Four backup cells sit in a box on the back of a robot's base, behind a screwed lid that is opened to change them. The joint between box and lid must keep out dust and splashes (IP54), with oil mist in the air.

Measured from the box's centre:
- The box face has four round openings, 26.6 mm across, at ±13.8 mm both ways.
- The lid is 66 × 66 mm with its corners cut off by 11 mm, 4 mm thick and of ABS.
- A contact plate under the lid, 47 × 39 mm, touches the cells. It stands 0.8 mm proud and stops the lid at that distance from the box.
- Two M4 screws, 25 mm from the centre, on the line across the plate's short side.
- It should survive repeated opening.
- 200 a year.

The contact plate sets the closed gap at 0.8 mm, so the gasket's thickness follows from the squeeze that I want. At 1 mm it would have to be pressed by a fifth, and in solid NBR that fails. At a modulus of 4 MPa it takes at least 0.8 MPa, or 1.2 kN over the 1,550 mm² that bear on the box. Half of that acts on each side, about 20 mm from the line of the two screws, and would bow the lid's rim by 600 × 20² × (3 × 33 - 20) / (6 × 2,300 × 352) = 3.9 mm. So the lid would give way long before the rubber did, and the rim would barely be pressed.

The gasket is therefore of soft closed-cell NBR sponge, 1.5 mm thick. The gap presses that by 0.7 mm, nearly half, at about 0.06 MPa or 93 N. By the same sum the rim bows by 0.3 mm, which leaves 0.4 mm of squeeze there, over a quarter.

The outline is the lid's own, so it is easy to lay on straight. A 48 × 40 mm window lets the contact plate through with 0.5 mm to spare. The rubber overlaps the rims of the cell openings, and a band of nearly 6 mm remains outside them as the real seal. Two 4.5 mm holes take the screws; the strip between hole and window is 2.7 mm.

I choose NBR because it stands oil mist and springs back after each opening. It is cut flat from sheet by a knife plotter, which spares a cutting die at this number; a laser would free hydrogen chloride from the PVC that such sponge often holds.

The part in CadQuery (millimetres):

```python
"""Lid gasket."""

import cadquery as cq

CLEAR = {3: 3.4, 4: 4.5, 5: 5.5, 6: 6.6, 8: 9, 10: 11, 12: 13.5, 16: 18}

LID_SCREWS = [(0, -25), (0, 25)]

thick = 1.5  # soft closed-cell sponge, which the lid presses to 0.8
width, height, bevel, radius = 66, 66, 11, 4

window = (
    cq.Workplane("XY")
    .rect(48, 40)
    .extrude(thick)
    .edges("|Z")
    .fillet(6)
)

piece = (
    cq.Workplane("XY")
    .rect(width, height)
    .extrude(thick)
    .edges("|Z")
    .chamfer(bevel)
    .edges("|Z")
    .fillet(radius)
    .faces(">Z")
    .workplane(origin=(0, 0, thick))
    .pushPoints(LID_SCREWS)
    .hole(CLEAR[4])
    .cut(window)
)

result = piece
```
